Two coil sides share each slot of a three-phase alternator, one above the other, and may belong to different phases with up to about 190 V between them when the turbine runs away, so something must keep them apart at 100 °C. Inside its lining the slot widens evenly from 4.4 mm at 42 mm from the machine's axis to 8.3 mm at 58.8 mm, and the lining is 111 mm long. Both coil sides have the same number of wires and need equal room; the piece goes in after the first of them, 81,000 times a year.

A flat strip of aramid paper does this. It stands the heat, bends a little to the wires beneath it and is die-cut without any forming.

Equal room for both coil sides fixes where it lies. At 51.5 mm from the axis the slot has about 52 mm² inside the strip and 53 mm² outside it. The lining is 6.6 mm wide there, so the strip is 6.6 mm wide and no wire can slip past its edge.

It is 0.2 mm thick, which takes little more than 1 mm² from the copper. At 111 mm it is as long as the lining, so the coil sides stay apart until they leave the slot.

The part in OpenSCAD (millimetres):

```openscad
// Layer separator. x points away from the machine's axis and z runs along it;
// x = 0 is the strip's inner face, 51.5 mm from that axis, and z = 0 its mid-length.

$fn = 96;

STACK_L = 105;
LINER_T = 0.2;
CUFF = 3;
SEPARATOR_W = 6.6;
LINER_L = STACK_L + 2 * CUFF;

module strip() {
    translate([0, -SEPARATOR_W / 2, -LINER_L / 2])
        cube([LINER_T, SEPARATOR_W, LINER_L]);
}

strip();
```
